A gas flow controller's block needs its inlet end closed by a part that carries the tube fitting and comes off with hand tools, so that the filter behind it can be cleaned; 3,000 are needed a year. Measured from the gas axis, at the middle of the block's end face (45 mm high, 48 mm wide), there are four M5 threads at ±16 mm across and ±15 mm up, and a 26 mm bore inside a 31.8 mm O-ring recess; a spacer ring with a 21 mm bore presses out of that bore on the part with 40 N. The fitting has a 3/4-16 UNF stud to SAE J1926-1, which needs 14.3 mm of full thread, and a 22.2 mm hexagon for a spanner; the gas is dry nitrogen, carbon dioxide, argon or air at 5 bar, proof-tested at 10 bar, from -10 to 60 °C, and nothing may rust.

The plate is milled from 316 bar, which does not rust and in which the port's thread outlasts one in aluminium when the fitting is changed. Taking the plate off wears only the M5 threads in the block. It has the block's 45 x 48 mm outline and is 20 mm thick. The port is tapped right through, which gives the 14.3 mm of full thread without room for a blind tap's lead.

At the back, a 90° countersink opens the port to 21 mm, the spacer ring's bore. The gas begins to spread 8.9 mm before that, where the fitting's stud with its 10.4 mm bore ends, 11.1 mm deep in the port; the countersink leaves no step in its way, and the ring still bears on its whole face. The flat face around it closes the O-ring's recess.

At 10 bar the sealed area pushes with 1 MPa x 794 mm² = 794 N, about 200 N for each of four M5 screws. Their 5 mm heads sink into counterbores 10 mm wide and 5.5 mm deep, so a spanner on the fitting swings over them.

CAD program (CadQuery, mm):

```python
"""End plate. The port's face lies on z = 0 and the block's end face on z = -20.
The gas axis is the z axis; x points up and y across."""

from math import radians, tan
import cadquery as cq

CLEAR = {3: 3.4, 4: 4.5, 5: 5.5}
BLOCK_W = 48
BLOCK_H = 45
PLATE_L = 20
EDGE = 0.3
PLATE_SCREWS = [(y, z) for y in (-16, 16) for z in (-15, 15)]
PLATE_CBORE_D = 10
PLATE_CBORE_L = 5.5
PORT_D = 19.05
PORT_MOUTH, PORT_SEAL_L, PORT_SEAL_ANGLE = 20.6, 2.5, 15
PORT_THROAT = PORT_MOUTH - 2 * PORT_SEAL_L * tan(radians(PORT_SEAL_ANGLE))
SPACER_BORE = 21


def turned(*points):
    """A round piece from its half section, as (diameter, z) points."""
    return (
        cq.Workplane("XZ")
        .polyline([(d / 2, z) for d, z in points])
        .close()
        .revolve(360, (0, 0), (0, 1))
    )


port = turned(
    (0, 0),
    (PORT_MOUTH, 0),
    (PORT_THROAT, -PORT_SEAL_L),
    (PORT_D, -PORT_SEAL_L - (PORT_THROAT - PORT_D) / 2),
    (PORT_D, -PLATE_L + (SPACER_BORE - PORT_D) / 2),
    (SPACER_BORE, -PLATE_L),  # meets the spacer ring's bore without a step
    (0, -PLATE_L),
)

plate = (
    cq.Workplane("XY", origin=(0, 0, -PLATE_L))
    .box(BLOCK_H, BLOCK_W, PLATE_L, centered=(True, True, False))
    .edges()
    .chamfer(EDGE)
    .faces(">Z")
    .workplane(origin=(0, 0, 0))
    .pushPoints([(z, y) for y, z in PLATE_SCREWS])
    .cboreHole(CLEAR[5], PLATE_CBORE_D, PLATE_CBORE_L)
    .cut(port)
)

result = plate
```
